The cutter head of a robotic mower floats: humps must lift it before its blades or their screws touch the ground. This part does the lifting and covers the disc from above. Heights are from the blades' underside. It bolts under the motor's mount, whose seat is at 21 mm, by four M4 screws on a 44 mm circle; they pass through 6 mm steel sleeves that end at 18.4 mm. It also clamps the lip of a rubber bellows, 27.5 to 39 mm in radius, against the mount; the bellows' folds reach 49 mm radius. The blades sweep 100 mm radius, and their screws hang 3.1 mm below them. The disc is 88 mm in radius, and has a collar of 31 mm inner radius that rises to 15 mm; grass must not reach the shaft inside it. The disc's hub, 9 mm in radius, rises round the shaft to 22 mm. A fixed wall stands 106 mm to each side of the axis and 130 mm ahead, and its front corners are rounded to 104 mm radius. A stump may push back with 164 N. Annual quantity: 30,000.

A shallow dish, 104 mm in radius with 3 mm walls, covers the disc, and its rim ends 3 mm above the blades' underside. The ground has to be felt lower than that, above all from ahead, where most humps arrive. So nine skids stand across the front, 24 mm apart, and all point straight ahead.

They reach 5 mm below the blades, which is 1.9 mm below the screws. Each has a ramp of about 42° that ends 15 mm ahead of the rim, so a hump pushes the head up as well as back. Between skids there are 21 mm gaps for the grass.

The skids reach 97.5 mm to each side, which leaves 2.5 mm of the cut outside them. If they ended at 80 mm, a narrow hump in the outer 20 mm of the cut would meet the blades first. Nor do they fan out round the rim: a stump that pushes the toe of a skid straight back, at 42° to it, bends it sideways with 110 N, 15 mm from its root; on a root about 10 mm high and 2.8 mm thick that makes some 125 MPa, while glass-filled PP breaks near 80 MPa. A skid that points straight ahead takes the whole 164 N along its length, at some 6 MPa. The skids' backs lie outside 102.5 mm radius, clear of the blades, and the outermost toes pass the fixed wall's rounded corners with about 4 mm to spare.

A ring of 29 mm outer radius hangs inside the disc's collar and overlaps it by 3 mm, a labyrinth that keeps clippings from the shaft. Shallow seats round the sleeve holes take the screws' washers. The top also has 18 radial slots. Glass-filled PP is moulded in one shot, with a parting line that runs along the skids' flanks at the rim's level and climbs the outer third of the ramps, so the skids need no slides.

CAD program (CadQuery, mm):

```python
"""Blade guard. z is the disc's axis, and z = 0 the ground, 40 below the blades' underside; the front points to -x."""

from math import radians, tan
import cadquery as cq

WALL = 3
DRAFT = 1
CUT_Z = 40
GUARD_Z = 58
GUARD_R = 104
BLADE_MOTOR_Z = 65.4
BLADE_MOTOR_PCD = 44
SLEEVE = (4.3, 6, 7)
SLEEVE_Z, GUARD_EDGE = BLADE_MOTOR_Z - SLEEVE[2], CUT_Z + 3
SKID_Z = CUT_Z - 5
SKID_R = 119
SKID_NOSE_Z = CUT_Z + 7
SKID_ROWS = range(-96, 97, 24)  # the outermost stand near the edge of the cut


def outline(corners):
    """A closed outline through the corners (x, y) or (x, y, radius)."""
    sketch = cq.Sketch().polygon([c[:2] for c in corners + corners[:1]])
    for x, y, *radius in corners:
        if radius:
            sketch = sketch.vertices(cq.selectors.NearestToPointSelector((x, y, 0))).fillet(radius[0]).reset()
    return sketch


def axial(points):
    """A round piece, from its section (radius, z) revolved about z."""
    return cq.Workplane("XZ").placeSketch(outline(points)).revolve(360, (0, 0, 0), (0, 1, 0))


def guard_body(t):
    top = GUARD_Z + WALL - t
    return axial([(0, top), (86 - t / 3, top, 8 - t), (GUARD_R - 0.3 - t, top - 9 + t / 2, 6 - t), (GUARD_R - t, GUARD_EDGE - t), (0, GUARD_EDGE - t)])


def skid(y):
    """One tooth of the comb ahead of the blades, standing along x at y; its toe lies as far ahead of the rim as the middle one's."""
    heel, toe = (GUARD_R + 1.5, SKID_Z), (SKID_R, SKID_NOSE_Z)
    side = [(GUARD_R - 24, GUARD_EDGE + 1), (GUARD_R - 4.2, GUARD_EDGE + 1), (GUARD_R - 4, SKID_Z), (*heel, 3), (*toe, 1), (SKID_R - 0.3, SKID_NOSE_Z + 2.5, 1), (GUARD_R - 7, SKID_NOSE_Z + 7), (GUARD_R - 24, SKID_NOSE_Z + 6)]
    # widest at the guard's edge, and drafted both ways from there
    low = WALL / 2 - (GUARD_EDGE - SKID_Z + 1) * tan(radians(DRAFT))
    high = WALL / 2 - (GUARD_Z - GUARD_EDGE) * tan(radians(DRAFT))
    section = [(-low, SKID_Z - 1), (low, SKID_Z - 1), (WALL / 2, GUARD_EDGE), (high, GUARD_Z), (-high, GUARD_Z), (-WALL / 2, GUARD_EDGE)]
    plan = cq.Workplane("YZ", origin=(GUARD_R - 20, 0, 0)).polyline(section).close().extrude(40)
    tooth = cq.Workplane("XZ").placeSketch(outline(side)).extrude(WALL, both=True).intersect(plan)
    room_z0, room_z1, room_r = SKID_Z - 1, GUARD_EDGE + 2, GUARD_R - 1.5
    blade_room = axial([(0, room_z0), (room_r + (room_z1 - room_z0) * tan(radians(DRAFT)), room_z0), (room_r, room_z1), (0, room_z1)])
    return tooth.translate(((GUARD_R**2 - y**2) ** 0.5 - GUARD_R, y, 0)).cut(blade_room)


guard = guard_body(0)
for y in SKID_ROWS:
    guard = guard.union(skid(y).rotate((0, 0, 0), (0, 0, 1), 180))
guard = guard.cut(guard_body(WALL))

# the washers' seats
seats = (
    cq.Workplane("XY", origin=(0, 0, GUARD_Z - 1))
    .polarArray(BLADE_MOTOR_PCD / 2, 45, 360, 4)
    .circle(4.7)
    .extrude(SLEEVE_Z - GUARD_Z + 1)
)
guard = guard.cut(seats)

# labyrinth
guard = guard.union(axial([(27.2, GUARD_Z - 6), (29, GUARD_Z - 6), (29.1, GUARD_Z + 1), (27.1, GUARD_Z + 1)]))

guard = (
    guard.copyWorkplane(cq.Workplane("XY", origin=(0, 0, GUARD_Z + WALL)))
    .circle(11)
    .polarArray(BLADE_MOTOR_PCD / 2, 45, 360, 4)
    .circle(SLEEVE[1] / 2 + 0.1)
    .polarArray(68, 0, 360, 18)
    .slot2D(22, 6)
    .cutBlind(-WALL)
)

result = guard
```
